The cover over a machine tool's moving saddle is open at the rear, between two side walls 1,356 mm apart, and needs a panel there that also carries a coolant trough. The panel's outer face lies flush with the side walls' rear edges; from the floor, a top plate's underside is at 793 mm, a fixed skirt passes below at 615 mm, and at the end of travel a fixed sheet stands only 25 mm behind. The trough, 84 mm wide and 1,206 mm long, is held by this panel alone, against its inner face between 730 and 790 mm; full, it weighs 8.4 kg, and its 32 mm downpipe passes the panel's lower edge with its near side 28 mm in from the outer face; 300 panels a year, in constant damp.

This panel closes the rear and holds a trough that hangs off one side. I laser cut it from 2 mm DC01, bend it once, and powder coat it after welding. The full trough pulls with 82 N at 42 mm from the wall. Over 1,206 mm that is 2.9 N mm per mm of length, or about 4 MPa in 2 mm sheet.

The panel is 1,356 mm wide, to fit between the side walls, and reaches from 622 to 793 mm, which leaves 7 mm over the skirt. The trough stiffens its upper half, but the long lower edge is free, so I fold a 20 mm lip there to keep it straight. The lip points inward: outside it would use up most of the 25 mm behind the cover. Inside it still clears the downpipe by 8 mm.

The model, in FreeCAD:

```python
"""Saddle cover back."""

import math
import FreeCAD as App
import Part
from FreeCAD import Vector

SHEET = 2  # all covers; bends have an inside radius of one thickness
SKIRT_HALF = 680
SADDLE_COVER = (2 * SKIRT_HALF, 680)
SADDLE_COVER_Z = (622, 795)

y = SADDLE_COVER[1] / 2
bottom, top = SADDLE_COVER_Z[0], SADDLE_COVER_Z[1] - SHEET
length = SADDLE_COVER[0] - 2 * SHEET
x = -length / 2

# centre of the bend
r = 2 * SHEET
cy, cz = y - r, bottom + r


def bend(radius):
    """The quarter arc of the bend, from the flange up to the wall."""
    d = radius * math.sqrt(0.5)
    return Part.Arc(Vector(x, cy, cz - radius), Vector(x, cy + d, cz - d), Vector(x, cy + radius, cz)).toShape()


def line(a, b):
    return Part.LineSegment(Vector(x, *a), Vector(x, *b)).toShape()


section = Part.Wire([
    line((y - 20, bottom), (cy, bottom)),
    bend(r),
    line((y, cz), (y, top)),
    line((y, top), (y - SHEET, top)),
    line((y - SHEET, top), (y - SHEET, cz)),
    bend(r - SHEET),
    line((cy, bottom + SHEET), (y - 20, bottom + SHEET)),
    line((y - 20, bottom + SHEET), (y - 20, bottom)),
])
back = Part.Face(section).extrude(Vector(length, 0, 0))

result = back
Part.show(result)
```
